This is the swivel shaft of a mower's trailing caster. Take the underside of the lower bearing as zero, with up positive. Two 608 bearings (8 mm bore, 7 mm wide) lie at 0 to 7 and 23 to 30 mm. The plastic fork ends at -6.5 mm and has a bore of 7.94 mm that runs down to -23 mm; the shaft must stay fast in it. The blind pocket above leaves room up to 34 mm. The wheel touches the ground at -103 mm, 25 mm behind the shaft. At worst it carries 120 N upward and 60 N sideways. Water and fertiliser get at the lower end. 40,000 a year.

The bearings fix the diameter, and the side load tests it. At the middle of the lower bearing, 60 N x 106.5 mm gives 6.4 Nm, and 120 N x 25 mm adds 3 Nm at right angles: 7.1 Nm together. In an 8 mm shaft that is 140 MPa, which stainless 304 carries even when soft.

At 40,000 a year, upsetting the shaft from wire wastes far less steel than turning it from 11 mm bar. The collar, 11 mm across and 6.5 mm long, fills the space between fork and lower bearing and passes the upward load to the inner ring.

Below it, 15.5 mm of shaft press into the fork with 0.06 mm of interference. The part above the collar is ground for the bearings. A groove of 7 mm diameter begins just above the upper bearing, for a clip that keeps the caster from dropping out when the mower is lifted.

CAD program (CadQuery, mm):

```python
"""Caster stem. z = 0 is the ground, +z up; the underside of the lower bearing lies at z = 103."""

import cadquery as cq

CASTER_BEARING, CASTER_LOW, CASTER_HIGH = (8, 22, 7), 103, 133  # 608-2RS
FORK_TOP = 96.5


def turned(profile):
    """A solid of revolution about z from corners (r, z)."""
    return cq.Workplane("XZ").polyline(profile).close().revolve(360, (0, 0), (0, 1))


STEM_FOOT = 80
STEM_TOP = CASTER_HIGH + 3
STEM_GROOVE = 7

r = CASTER_BEARING[0] / 2
stem = turned([
    (0, STEM_FOOT + 1), (r - 0.5, STEM_FOOT + 1), (r, STEM_FOOT + 1.5), (r, FORK_TOP),
    (5.5, FORK_TOP), (5.5, CASTER_LOW), (r, CASTER_LOW), (r, CASTER_HIGH + 0.05),
    (STEM_GROOVE / 2, CASTER_HIGH + 0.05), (STEM_GROOVE / 2, CASTER_HIGH + 1), (r, CASTER_HIGH + 1),
    (r, STEM_TOP - 0.5), (r - 0.5, STEM_TOP), (0, STEM_TOP),
])

result = stem
```
